An aluminium clamping bar has two hollow chambers along its length, and one of them carries vacuum at 0.8 bar below atmosphere. This part closes a chamber's end against air and wood dust. From the bar's centre, the chamber's corners lie at (7, ±16), (20, ±27), (27, ±24) and (45, 0) mm; the second chamber is its mirror image. Nothing may stand out past the bar's sawn end, and the chamber is free for at least 100 mm inward. There is no other load, and the plug never has to come out. With four chamber ends on each of four bars, 30 machines take 480 a year.

Air pushes the plug inward with 1,350 mm² × 0.08 MPa = 108 N, so a glued plastic plate is enough. At 480 a year a mould would not pay; a router cuts the plug from ABS sheet without one. A laser won't do: ABS melts and burns under it, and its fumes are poisonous.

The outline is the chamber's own, drawn in by 0.5 mm all round. The bar is extruded, and an opening 54 mm high can come out about 0.5 mm small: a plug drawn in by only 0.1 mm would have 0.2 mm of play, and in some bars it wouldn't go in. With 0.5 mm it has 1 mm of play, and goes into the small openings too. The gap is then 0.25 to 0.75 mm a side, too wide for a thin glue, so the adhesive is a gap-filling two-part paste, which also makes the seal.

The plate is 6 mm thick. Its edge gives about 830 mm² of glue area, so the joint carries only 0.13 MPa. It sits inside the chamber, flush with the bar's end. Because the outline is the same above and below its middle, one plug turned over fits both chambers at both ends.

The model, in build123d:

```python
"""Bar plug."""

from build123d import *

BAR_PLUG = 6
BAR_ROOM = [(7, -16), (20, -27), (27, -24), (45, 0), (27, 24), (20, 27), (7, 16)]


def outline(plane, points, radius=0):
    with BuildSketch(plane) as sketch:
        Polygon(*(points if sum(a[0] * b[1] - a[1] * b[0] for a, b in zip(points, [*points[1:], points[0]])) > 0 else points[::-1]), align=None)
        if radius:
            fillet(sketch.vertices(), radius)
    return sketch.sketch


with BuildPart() as plug:
    extrude(offset(outline(Plane.XY, BAR_ROOM), -0.5, kind=Kind.INTERSECTION, mode=Mode.PRIVATE), BAR_PLUG / 2, both=True)  # room for the extrusion's tolerance and a gap-filling adhesive

result = plug.part
```
